- Spreads the force of nine screws over an insulating ring of phenolic laminate, at the bottom of a welding table's cup-shaped spindle.
- Datum: the laminate's upper face, on the spindle's axis.
- Screws: M10 × 50 at 61 radius, every 40° from 20°, 25 kN each, on conical washers 23 mm across.
- The laminate ring reaches from 43 to 77.8 radius and has 14 mm holes for the screws.
- The screws are at the reducer's potential; the spindle carries the welding current. Its wall stands at 78 radius, its bore at 42.
- Pressure on the laminate: 40 MPa at most.
- 300 a year.

Set straight on the laminate, each washer would bear on the ring between 14 and 23 mm, or 261 mm². That is 25,000/261 = 96 MPa, far over the limit. One steel ring under all nine washers bears on about 8,100 mm² and brings it down to 225,000/8,100 = 28 MPa.

The ring touches the screws, so it is at their potential and must keep away from the spindle. I stop it at 73 mm radius outside and 48 inside. That leaves 5 mm of air to the wall and 5 mm of laminate at the bore, and still carries the washers' full width, from 49.5 to 72.5 mm.

It is 10 mm thick, so that it bends little between screws 42 mm apart. Mild steel plate is strong enough. The outline is cut by laser, the nine 11 mm holes are drilled in a jig, and the ring is tumbled and blackened.

The part in OpenSCAD (millimetres):

```openscad
// Pressure ring.

$fn = 192;
eps = 0.01;

CLEAR_M10 = 11;
OUTPUT_BOLT_R = 61;
OUTPUT_BOLTS = 9;
OUTPUT_BOLT_START = 20;
PRESSURE_RING = [48, 73];
PRESSURE_RING_T = 10;

module ring(radius, count, start = 0) {
    for (k = [0 : count - 1])
        rotate([0, 0, start + 360 * k / count])
            translate([radius, 0, 0])
                children();
}

difference() {
    cylinder(r = PRESSURE_RING[1], h = PRESSURE_RING_T);
    translate([0, 0, -eps])
        cylinder(r = PRESSURE_RING[0], h = PRESSURE_RING_T + 2 * eps);
    ring(OUTPUT_BOLT_R, OUTPUT_BOLTS, OUTPUT_BOLT_START)
        translate([0, 0, -eps])
            cylinder(d = CLEAR_M10, h = PRESSURE_RING_T + 2 * eps);
}
```
